The wearer of a walking exoskeleton pulls this plug off a battery pack by hand, often with cold fingers. The shell holds a bought connector. Origin: middle of the pack's lid, on its top; x along the lid; mm.

- Lid 79 × 22.6. A cloth flap covers it up to x −4.
- Connector 10.2 × 5.2 at x 11, its solder cups ending at z 8.6. A seal round it, 12.6 × 7.6, stands 0.4 above the lid.
- Two 2.4 cords, one above the other, leave toward +x with their middle at z 3.2. They need about 15 mm to bend down from the cups.
- Connector and cord ends are set in resin, so that a pull on the lead doesn't reach the solder.
- Rain, and drops onto stone.
- Two per product, which makes 10,000 a year.

Fingers need something to hold, and the lid has room on only one half. The shell takes it: 42 × 21 mm and 10 mm high, from x −3 to 39. It is moulded in flame-retardant PC-ABS, since live joints lie inside.

A solid block would sink as it cools and take far more resin. So the shell is hollow, with a roof of 1.1 mm and sides of about 1.35 mm, and a separate pocket of 28 × 7.6 mm inside serves as the mould for the resin. The pocket runs from the connector toward the cords' exit and gives them 17 mm to come down in. Its roof is 0.3 mm above the solder cups.

A notch in the end, 2.6 to 3 mm wide, is open at the bottom, so the soldered cords are laid in from below and needn't be threaded. It also cuts the pocket's end wall, up to 5.7 mm above the foot, and leaves gaps of about 0.2 mm beside the cords and 0.8 mm under them. Left open, these would let the resin run out when the pocket is filled upside down. So the notch in the pocket's wall is stopped with hot-melt glue before pouring: one dab goes in ahead of the cords, and a second closes it over them, flush with the foot so that the plug still sits flat on the lid. That is one more step by hand on each of the 10,000 plugs. The upper edges are rounded to 1.5 mm for the hand. The foot has a 0.5 mm chamfer.

The model, in CadQuery:

```python
"""Plug shell. Z is measured from the bottom of the battery pack, so the lid's top is at z 80.5."""

import cadquery as cq

PACK = (79, 22.6, 79)
PACK_R = 4.5
PACK_LID_T = 1.5
XT30 = (10.2, 5.2)
XT30_X = 11
PLUG, PLUG_X, PLUG_WALL, PLUG_POCKET, PLUG_SEAM = (42, 21, 10), 18, 1.1, (28, 7.6), 0.5
CORD_D, CORD_RISE = 2.4, 3.2  # the lead is two cords, one above the other; their middle over the lid

PLUG_Z = PACK[2] + PACK_LID_T
LEAD_Z = PLUG_Z + CORD_RISE


def oblong(w, h, r, x, height, taper):
    """A rounded block standing on the lid, narrowing by taper degrees."""
    sketch = cq.Sketch().rect(w, h).vertices().fillet(r)
    return cq.Workplane("XY", origin=(x, 0, PLUG_Z)).placeSketch(sketch).extrude(height, taper=taper)


def lead_notch(x0, x1=PLUG_X + PLUG[0] / 2 + 1):
    """The cords are laid in from below. In the pocket's wall, hot-melt glue stops it round them before the resin is poured."""
    low, high = CORD_D / 2 + 0.3, CORD_D / 2 + 0.1
    z0, z1 = PLUG_Z - 1, LEAD_Z + CORD_D + 0.1
    return (
        cq.Workplane("YZ", origin=(x0, 0, 0))
        .polyline([(-low, z0), (low, z0), (high, z1), (-high, z1)])
        .close()
        .extrude(x1 - x0)
        .edges("|X and >Z")
        .fillet(CORD_D / 2)
    )


def plug_pocket(height, taper, grown=0.0):
    return oblong(
        PLUG_POCKET[0] + 2 * grown,
        PLUG_POCKET[1] + 2 * grown,
        1 + grown,
        XT30_X + (PLUG_POCKET[0] - XT30[0]) / 2 - 0.5,
        height,
        taper,
    )


hollow = oblong(
    PLUG[0] - 2 * PLUG_WALL - PLUG_SEAM,
    PLUG[1] - 2 * PLUG_WALL - PLUG_SEAM,
    PACK_R - PLUG_WALL,
    PLUG_X,
    PLUG[2] - PLUG_WALL,
    1,
).cut(plug_pocket(PLUG[2], -0.6, grown=1))

result = (
    oblong(PLUG[0], PLUG[1], PACK_R, PLUG_X, PLUG[2], 1)
    .faces(">Z")
    .edges()
    .fillet(1.5)
    .faces("<Z")
    .edges()
    .chamfer(PLUG_SEAM)
    .cut(hollow)
    .cut(plug_pocket(PLUG[2] - PLUG_WALL, 0.6))
    .cut(lead_notch(XT30_X + XT30[0] / 2))
)
```
